- Needed: 1,000 a year, one for each robot hand.
- The wheel swings the thumb across the palm: 76° in use, and about 7° more at one end and 13° at the other before the thumb meets its base.
- It turns with a 4 mm shaft that has a flat 1.6 mm from its axis.
- It sits in a slot 3.8 mm wide between two bearing barrels of 6.8 mm diameter.
- Steel worm: module 0.6, one thread, pitch diameter 7.2 mm, axis 12.6 mm from the shaft's. Ratio 30:1.
- Torque 0.53 N m at up to 194°/s; the worm holds the position when the motor is off.
- The wheel's sides can be seen from outside and may be touched.
- Indoors, greased once.

At 30:1 and module 0.6 the pitch diameter is 18 mm. The drive torque puts 0.53 N m / 9 mm = 59 N on the teeth, about 80 MPa at the root of a single one. Phosphor bronze bears that and runs well on steel.

The wheel is 3.5 mm wide, which leaves 0.15 mm on each side in the slot. I mill it from plate as a sector of 11 teeth, 132°. That covers the swing from stop to stop; at the far stop the last tooth is still in mesh. The rest is cut back to a round of 6.8 mm, flush with the barrels.

Hobbing gives the teeth a throat that follows the worm, for line contact. The bore is broached with its flat and pressed on the shaft, 0.02 mm tight.

Because the sides show, they are chrome plated. The flanks and the bore are masked, so that bare bronze still meets the worm and the press fit stays at 0.02 mm.

The model, in CadQuery:

```python
"""Swing wheel."""

import math
import cadquery as cq

PRESS = -0.02
BARREL_R = 3.4
SHAFT_SEAT = (4.0, 1.6)
WORM_MODULE = 0.6
WORM_PITCH_D = 7.2
# a sector of a wheel with so many teeth
TEETH, WIDTH, SPAN, HUB = 30, 3.5, (54, 186), BARREL_R
WHEEL_ADDENDUM = 0.82  # long, so that the teeth keep their height at the sides of the throat
BACKLASH = 0.02


def polar(radius, angle):
    return radius * math.cos(math.radians(angle)), radius * math.sin(math.radians(angle))


def teeth(z, module, count, turn=0.0, lift=0.0, addendum=None):
    """An involute wheel of 20 degrees, with a tooth on +u; lift: how much less deep the hob goes."""
    pitch, pressure = module * count / 2, math.radians(20)
    base, root, tip = pitch * math.cos(pressure), pitch - 1.25 * module + lift, pitch + (addendum or module)
    involute = lambda r: math.tan(math.acos(min(base / r, 1))) - math.acos(min(base / r, 1))
    half = lambda r: math.degrees((math.pi * module / 2 + 2 * lift * math.tan(pressure) - BACKLASH) / (2 * pitch) + involute(pitch) - involute(r))
    foot = max(base, root + 0.25 * module)
    flank = (foot, (foot + tip) / 2, tip)
    profile = cq.Workplane("XY", origin=(0, 0, z))
    for k in range(count):
        a = turn + 360 * k / count
        up, down = ([polar(r, a + s * half(r)) for r in (root, *flank)] for s in (-1, 1))
        profile = profile.lineTo(*up[0]) if k else profile.moveTo(*up[0])
        profile = (
            profile.lineTo(*up[1])
            .threePointArc(up[2], up[3])
            .lineTo(*down[3])
            .threePointArc(down[2], down[1])
            .lineTo(*down[0])
        )
    return profile.close().val()


def broached(d, flat, fit=PRESS):
    """The bore that is pressed on a seat with a flat: its diameter, and the flat's distance from the axis."""
    return d + fit, flat + fit / 2


def throat(z):
    """How far the worm's thread falls back from a wheel, z beside its middle."""
    return math.hypot(WORM_PITCH_D / 2, z) - WORM_PITCH_D / 2


def twist(z):
    return math.degrees(math.atan2(2 * z, WORM_PITCH_D)) / TEETH


# throated: the teeth wrap round the worm and touch it along a line
rim = cq.Solid.makeLoft(
    [teeth(z, WORM_MODULE, TEETH, twist(z), throat(z), WHEEL_ADDENDUM) for z in (-WIDTH / 2, 0, WIDTH / 2)]
)

# the hub and the sector, with some spare outside the teeth
start, end = SPAN
reach = WORM_MODULE * TEETH / 2 + WHEEL_ADDENDUM + 1
sector = (
    cq.Workplane("XY")
    .moveTo(*polar(HUB, start))
    .lineTo(*polar(reach, start))
    .threePointArc(polar(reach, (start + end) / 2), polar(reach, end))
    .lineTo(*polar(HUB, end))
    .threePointArc(polar(HUB, (start + end) / 2 + 180), polar(HUB, start))
    .close()
    .extrude(3, both=True)
)

# a round bore with one flat, toward +x
bore_d, bore_flat = broached(*SHAFT_SEAT)
half_flat = math.sqrt((bore_d / 2) ** 2 - bore_flat**2)
bore = (
    cq.Workplane("XY")
    .moveTo(bore_flat, half_flat)
    .threePointArc((-bore_d / 2, 0), (bore_flat, -half_flat))
    .close()
    .extrude(3, both=True)
)

result = cq.Workplane(obj=rim).intersect(sector).cut(bore)
```
